Three spur gears stand in a row in the side case of a robot's wrist. The middle one only passes the motion on, and turns on a bearing round this fixed pin.

- Datum: the case's floor.
- Below it: a 20 mm bore, 8.5 deep, then an M8 thread 19 long on the same axis.
- Bearing 20 x 47 x 14; its inner ring must sit from 5 to 19 above the floor and be held at both ends. The ring's face reaches to 28 mm diameter; nothing fixed may touch beyond that.
- An M8x45 screw and a washer, 28 across and 3 thick, are at hand.
- The outer gears each push with 1,100 N at peak, both in the same direction, which reverses with the drive.
- Oil splash; 150 a year.

The two pushes add up to 2,200 N at the bearing's middle, 12 mm above the floor. At the floor a 20 mm pin with a 9 mm hole sees 26.4 N m over 753 mm³, or 35 MPa. Plain C45, turned from both ends and left soft, is ample, since nothing rubs on it.

The shape is a double-ended spigot. Its lower 8 mm, at 19.95, locates in the case and stops 0.5 above the bore's floor, so the collar seats first. The collar, 27 across and 5 high, sets the bearing's height and stays inside the ring's 28 mm.

The upper seat is 13.5 long for a 14 mm bearing, so the washer clamps the ring. It is turned to 19.98, which leaves play for retaining compound. The load does not travel round the pin, so this ring can be the looser one. One M8 screw through the 9 mm hole holds washer, bearing and pin, with 14.5 mm of thread in the case.

CAD program (build123d, mm):

```python
"""Idler pin. z = 0 is its lower end, 8 below the case's floor; z points up out of the case."""

import math
from typing import NamedTuple
from build123d import *

class Steps(NamedTuple):
    """A turned piece from z = 0: (diameter, height at which it ends), outside and inside. leads: (diameter, height, length) of the edges that a seal or a shaft is led over."""
    outside: tuple
    inside: tuple = ()
    leads: tuple = ()


def polar(radius, angle):
    return radius * math.cos(math.radians(angle)), radius * math.sin(math.radians(angle))


def corners(x, y):
    return (x, y), (-x, y), (-x, -y), (x, -y)


DISC = 100  # the cutter that faces the back of a flange
LEAD_IN, EDGE_BREAK, LEAD_ANGLE = 1, 0.5, 20
SLIP = -0.05
BOND = 0.02  # play for the retaining compound at the looser ring of a bearing
PITCH = {4: 0.7, 5: 0.8, 6: 1, 8: 1.25, 10: 1.5, 12: 1.75, 14: 2, 16: 2}
IDLER_PIN = Steps(((20 + SLIP, 8), (27, 13), (20 - BOND, 26.5)), ((9, 26.5),))


def outline(points, plane=Plane.XY):
    """A face inside corners (x, y) or (x, y, radius)."""
    flat, path = [Vector(p[0], p[1]) for p in points], []
    for k, point in enumerate(points):
        back, on = ((flat[j % len(flat)] - flat[k]).normalized() for j in (k - 1, k + 1))
        half = math.radians(back.get_angle(on)) / 2
        if len(point) > 2:
            run, rise = point[2] / math.tan(half), point[2] / math.sin(half) - point[2]
            path.append((flat[k] + back * run, flat[k] + (back + on).normalized() * rise, flat[k] + on * run))
        else:
            path.append((flat[k],))
    edges = []
    for here, following in zip(path, path[1:] + path[:1]):
        edges += [Edge.make_three_point_arc(*here)] if len(here) > 1 else []
        edges.append(Edge.make_line(here[-1], following[0]))
    return plane * Face(Wire(edges))


def spun(plane, points, mode=Mode.ADD):
    """Revolves (radius, height) corners about the plane's normal."""
    revolve(outline(points, Plane(plane.origin, plane.x_dir, -plane.y_dir)), Axis(plane.origin, plane.z_dir), mode=mode)


def pilot_hole(cut):
    """Diameter and full depth of the drill that goes before a tap or a reamer."""
    pitch = cut.pitch or PITCH.get(cut.d)
    return (round(cut.d - pitch, 2), cut.depth + 2 * pitch) if cut.kind == "tap" else (cut.d - 0.2, cut.depth + 1)


def cut_profile(cut):
    r, h, inner = cut.d / 2, cut.depth, cut.inner / 2
    if cut.kind == "face":
        return (inner, 0), (r, 0), (r, h), (inner, h)
    if cut.kind == "seat":
        return (0, 0), (r + LEAD_IN, 0), (r, -LEAD_IN), (r, -h), (0, -h)
    if cut.kind == "gauge":
        return (0, 0), (r, 0), (r, -h), (0, -h - r / math.tan(math.radians(59)))
    if cut.kind in ("tap", "ream") and not cut.through:
        core, deep = pilot_hole(cut)
        return (0, 0), (r, 0), (r, -h), (core / 2, -h), (core / 2, -deep), (0, -deep - core / 2 / math.tan(math.radians(70)) * (core < 25))
    return (inner, 0), (r, 0), (r, -h), (inner, -h)


def machine(cuts):
    """Takes the machined features out of the part that is being built."""
    tools = []
    for cut in cuts:
        if cut.kind == "slot":
            with BuildSketch(cut.plane, mode=Mode.PRIVATE) as slots:
                for x, y in cut.spots:
                    with Locations((x, y)):
                        SlotOverall(cut.d, cut.inner, rotation=math.degrees(math.atan2(y, x)))
            tools += [Solid.extrude(face, -cut.plane.z_dir * cut.depth) for face in slots.sketch.faces()]
            continue
        if cut.kind == "pad":
            tool = Solid.extrude(outline(corners(cut.d / 2, cut.inner / 2)), (0, 0, cut.depth))
        else:
            tool = Rot(0, 0, -(cut.arc % 360) / 2) * Solid.revolve(outline(cut_profile(cut), Plane.XZ), cut.arc, Axis.Z)
        tools += [cut.plane.location * Pos(*spot) * tool for spot in cut.spots]
        if cut.arc < 360:  # the cutter runs out at both ends
            tools += [cut.plane.location * Pos(*polar((cut.inner + DISC) / 2 + 0.01, end * cut.arc / 2), -cut.depth) * Solid.make_cylinder(DISC / 2, cut.depth) for end in (1, -1)]
    if tools:
        add(tools, mode=Mode.SUBTRACT)


def step_line(steps, outward, start=0, leads=()):
    """(radius, z) corners along turned steps, with the edges broken; grooves keep theirs sharp."""
    ends = [start, *(z for _, z in steps)]
    radii = [d / 2 for d, _ in steps]
    grooves = [k for k in range(1, len(steps) - 1) if ends[k + 1] - ends[k] < 12 and all((radii[j] - radii[k]) * outward > 0.3 for j in (k - 1, k + 1))]
    line = []
    for k, r in enumerate(radii):
        broken = [j not in grooves and (j in (-1, len(radii)) or (r - radii[j]) * outward > 2 * EDGE_BREAK) for j in (k - 1, k + 1)]
        for z, way, cut in zip(ends[k:k + 2], (1, -1), broken):
            lead = next((long for d, height, long in leads if height == z and abs(d - 2 * r) < 1), 0)
            across = lead * math.tan(math.radians(LEAD_ANGLE)) or EDGE_BREAK
            line += [(r - outward * across, z), (r, z + way * (lead or EDGE_BREAK))][::way] if cut else [(r, z)]
    return line


def lathe_lines(steps):
    """The outer and the inner line of a turned piece, both with z rising."""
    outer, inner, length = step_line(steps.outside, 1, leads=steps.leads), step_line(steps.inside, -1, leads=steps.leads), steps.outside[-1][1]
    if not inner:
        return outer, [(0, 0), (0, length)]
    d, floor = steps.inside[-1]
    return outer, inner if floor == length else [*inner[:-2], (d / 2, floor), (0, floor), (0, length)]


def turned(steps):
    outer, inner = lathe_lines(steps)
    spun(Plane.XY, outer + inner[::-1])


steps = IDLER_PIN
cuts = ()

with BuildPart() as piece:
    turned(steps)
    machine(cuts)

result = piece.part
```
